Steam fills a small chest round the engine's valve. The chest's open front needs a lid, which the owner takes off to see the valve when setting it.

From the chest's centre:
- Chest face: 22 mm wide, 30 mm high.
- Opening: 12 x 18 mm, with 2.5 mm corner radii.
- Four M3 screws at ±7.5 mm across and ±11.25 mm up pass through lid and chest alike. Their heads are 5.5 mm across.
- A fibre gasket lies between lid and chest.
- Pressure: 1.5 bar; temperature: up to 127 °C, wet.
- It is the front of the engine and is seen first.

The yearly number is 50.

The lid is a flat plate, because nothing in the chest needs more. Steam pushes on it with 0.15 MPa x 12 x 18 mm = 32 N, or 8 N a screw.

Brass C260 sheet of 1.5 mm is stiff enough. Treated as a plate resting on the opening's edge, it sees about 0.49 x 0.15 x 12²/1.5² = 4.7 MPa. Brass also stands wet steam and looks right on the front.

The outline follows the chest at 22 x 30 mm. The four holes are 3.4 mm, plain clearance for M3, which leaves 1.8 mm of metal to the nearest edge. With no threads, countersinks or steps, the whole part is laser-cut in one pass, and tumbling takes off the burrs.

The model, in FreeCAD:

```python
"""Chest cover."""

import FreeCAD as App
import Part
from FreeCAD import Vector

CLEAR = {2: 2.4, 3: 3.4, 4: 4.5}  # clearance holes by thread size, ISO 273 medium
CHEST_W = 22
CHEST_H = 30
CHEST_COVER_T = 1.5
CHEST_SCREWS = [(x, y) for x in (-7.5, 7.5) for y in (-11.25, 11.25)]
thickness = CHEST_COVER_T
hole = CLEAR[3]

plate = Part.makeBox(
    CHEST_W, CHEST_H, thickness, Vector(-CHEST_W / 2, -CHEST_H / 2, -thickness / 2)
)
holes = [
    Part.makeCylinder(hole / 2, thickness + 2, Vector(x, y, -thickness / 2 - 1))
    for x, y in CHEST_SCREWS
]

result = plate.cut(holes)
Part.show(result)
```
